The main switch of a pool robot has no opening for water: a finger-moved part on the handle carries a magnet past a sealed reed switch. Design the part that the finger moves.

Datum: floor of its track.
- Track in the handle's top: flat, 36 × 16.6 mm with R7 corners at the floor, sides flaring outward.
- A slot 5.3 mm wide goes through the 2.2 mm wall. It lets a 6 mm stem travel 9 mm.
- Under the wall lies a rubber ring, 6 × 1.5 mm, squeezed to 1.2 mm for friction.
- Below the ring comes the magnet's carrier, 3 mm thick. Its socket is 1 mm deep, Ø6.16 mm with two flats 5.16 mm apart, and a 2.6 mm hole goes on through it. It must not turn.
- Wet fingers, expected force 8 to 13 N; sun and chlorine; 50,000 a year.

Wet fingers need something to push on, so four ribs stand 0.9 mm high across the top, each 10.5 mm long. The body is 26 × 16 mm and 3.8 mm thick, with rounded upper edges.

I mould it in UV-stable ABS, in one piece with its stem. The stem is Ø6 mm with flats 5 mm apart. The flats guide it in the slot and key it into the carrier. Its length is the sum of what it passes: 2.2 mm of wall, 1.2 mm of ring and 1 mm of socket, so 4.4 mm. Tightened against its end, the carrier always squeezes the ring by the same amount.

A 2.2 mm thread-forming screw comes up from below. Its pilot hole runs through the stem into the body and gives about 6 mm of thread.

Two pockets in the sole leave a 2 mm skin, so the visible top doesn't sink over them. Round the stem and along the edge the body stays 3.8 mm thick, and there the top may sink slightly. Enough holding pressure in the mould keeps that shallow, and I accept what is left: it harms neither grip nor travel.

The part in CadQuery (millimetres):

```python
"""Slider."""

import cadquery as cq

DRAFT = 1
SLIDER_L = 26
SLIDER_W = 16
SLIDER_T = 3.8
STEM_D, STEM_FLATS, STEM_L = 6, 5, 4.4
SMALL = (2.2, 1.7, 2.6, 5)


def pilot(size, z0, z1):
    """The hole for a thread-forming screw, from its mouth at z0."""
    return (
        cq.Workplane("XY", origin=(0, 0, z0))
        .circle((size[1] + 0.08) / 2)
        .extrude(z1 - z0, taper=DRAFT / 2)
    )


def block(length, width, height, r, draft=DRAFT):
    """A block with corners of radius r, length x width at its foot, that narrows upward."""
    section = cq.Sketch().rect(length, width).vertices().fillet(r)
    return cq.Workplane("XY").placeSketch(section).extrude(height, taper=draft)


def stem():
    """A round stem with two flats, that narrows downward."""
    down = cq.Plane(origin=(0, 0, 0), xDir=(1, 0, 0), normal=(0, 0, -1))
    flats = cq.Workplane(down).rect(2 * STEM_D, STEM_FLATS).extrude(STEM_L, taper=DRAFT / 2)
    return cq.Workplane(down).circle(STEM_D / 2).extrude(STEM_L, taper=DRAFT / 2).intersect(flats)


slider = block(SLIDER_L, SLIDER_W, SLIDER_T, SLIDER_W / 2 - 1, 3)
slider = slider.faces(">Z").edges().fillet(1.8)

core = block(5.5, 9, SLIDER_T - 2, 2.5)  # cored out
for x in (-7.5, 7.5):
    slider = slider.cut(core.translate((x, 0, 0)))

ribs = (  # grip ribs
    cq.Workplane("XY", origin=(0, 0, SLIDER_T - 0.2))
    .rarray(4.4, 1, 4, 1)
    .slot2D(10.5, 2.4, 90)
    .extrude(1.1, taper=25)
)

slider = slider.union(ribs).union(stem())
slider = slider.cut(pilot(SMALL, -STEM_L, SLIDER_T - 1.6))

result = slider
```
